Two nested levers share a rivet on a corkscrew. The outer one is pushed 5° inward by a finger and has to come back by itself; this part sees to that.

Datum: rivet centre, x along the levers, y toward their backs, z from mid-plane, mm.
- Inner lever: two arms 1.2 thick, centred on z = ±5.3, with upper edges at y = 2.4 as far as x = 29, then at 1.4. Each has a tab 3 wide at x = 16.8, leaning inward at 40°, that can hold something down, and a second tab that starts at x = 30.9.
- Outer lever: the inside of its back is at y = 7.2 at rest, flat for 4.4 each side of the middle.
- The finger pushes 37 from the rivet and should feel no more than 5 N.
- When the levers are folded, the 5 mm thick handle comes up between the arms to y = 4.2 at x = 22.
- Wet use; 100,000 a year; to go in without tools.

A leaf spring under the back would lie where the folded handle comes up, so the working part goes out to the sides: two small coils joined by a loop, like a double safety pin. It is one length of 0.7 mm stainless 301 spring wire, made on a wire former.

Each coil has about 2.5 turns of 1.4 mm mean radius, at x = 13.3, inside the arms. The outer leg passes under the tab, steps over and lies on the arm's edge to x = 29, with its last 1.6 mm free over the lower part, so the spring snaps in and stays. The loop's two legs are 15 mm long, rise 5° and meet the outer lever's back at about x = 28, above the handle.

The spring is bent 11° further open than it sits, so that it already presses at rest. Pushing the lever in moves the loop 2.5 mm, about 9° more at the coils. I estimate 1.6 to 3.0 N at the finger and 1060 MPa in the wire, against 1330 allowed; both are to be tested.

CAD program (FreeCAD, mm):

```python
"""Return spring."""

import math

import FreeCAD as App
import Part
from FreeCAD import Vector

SHEET = 1.2
LEVER_W = 14.8
ARM_TOP = 2.4
SIDE_PLAY = 0.3  # between the two levers
WALL_Z = (LEVER_W - SHEET) / 2  # middle plane of the outer lever's walls
ARM_Z = WALL_Z - SHEET - SIDE_PLAY  # middle plane of the inner lever's arms
SPRING_D, SPRING_R, SPRING_COIL_X, SPRING_STEP_X, SPRING_END_X = 0.7, 1.4, 13.3, (19.2, 21.2), 30.6
SPRING_LEG = 15
SPRING_RISE = 5
SPRING_TURNS, SPRING_PITCH = 2.5 - SPRING_RISE / 360, 0.8
SPRING_Y, SPRING_Z = ARM_TOP + SPRING_D / 2, ARM_Z - 1


def rounded_polyline(points, radius):
    """Edges of an open polyline with an arc at every inner corner."""
    edges = []
    start = points[0]
    for before, corner, after in zip(points, points[1:], points[2:]):
        back = (before - corner).normalize()
        ahead = (after - corner).normalize()
        half = back.getAngle(ahead) / 2
        first = corner + back * (radius / math.tan(half))
        last = corner + ahead * (radius / math.tan(half))
        middle = corner + (back + ahead).normalize() * (radius / math.sin(half) - radius)
        edges.append(Part.LineSegment(start, first).toShape())
        edges.append(Part.Arc(first, middle, last).toShape())
        start = last
    edges.append(Part.LineSegment(start, points[-1]).toShape())
    return edges


def spring_path():
    """The lower half: held leg, coil, and the loop as far as its middle."""
    coil = Part.makeHelix(SPRING_PITCH, SPRING_PITCH * SPRING_TURNS, SPRING_R, 0, True)
    coil.Placement = App.Placement(
        Vector(SPRING_COIL_X, SPRING_Y + SPRING_R, -SPRING_Z), App.Rotation(Vector(0, 0, 1), -90)
    )
    start, end = coil.Vertexes[0].Point, coil.Vertexes[-1].Point
    held = rounded_polyline(
        [
            Vector(SPRING_END_X, SPRING_Y, -ARM_Z),
            Vector(SPRING_STEP_X[1], SPRING_Y, -ARM_Z),
            Vector(SPRING_STEP_X[0], SPRING_Y, -SPRING_Z),
            start,
        ],
        SPRING_R,
    )
    rise = math.radians(SPRING_RISE)
    corner = end + Vector(SPRING_LEG * math.cos(rise), SPRING_LEG * math.sin(rise), 0)
    loop = rounded_polyline([end, corner, Vector(corner.x, corner.y, 0)], SPRING_R)
    return held + coil.Edges + loop


path = Part.Wire(spring_path())

profile = Part.Wire(
    Part.makeCircle(SPRING_D / 2, Vector(SPRING_END_X, SPRING_Y, -ARM_Z), Vector(-1, 0, 0))
)
half_spring = path.makePipeShell([profile], True, True)

result = half_spring.fuse(half_spring.mirror(Vector(0, 0, 0), Vector(0, 0, 1)))
Part.show(result)
```
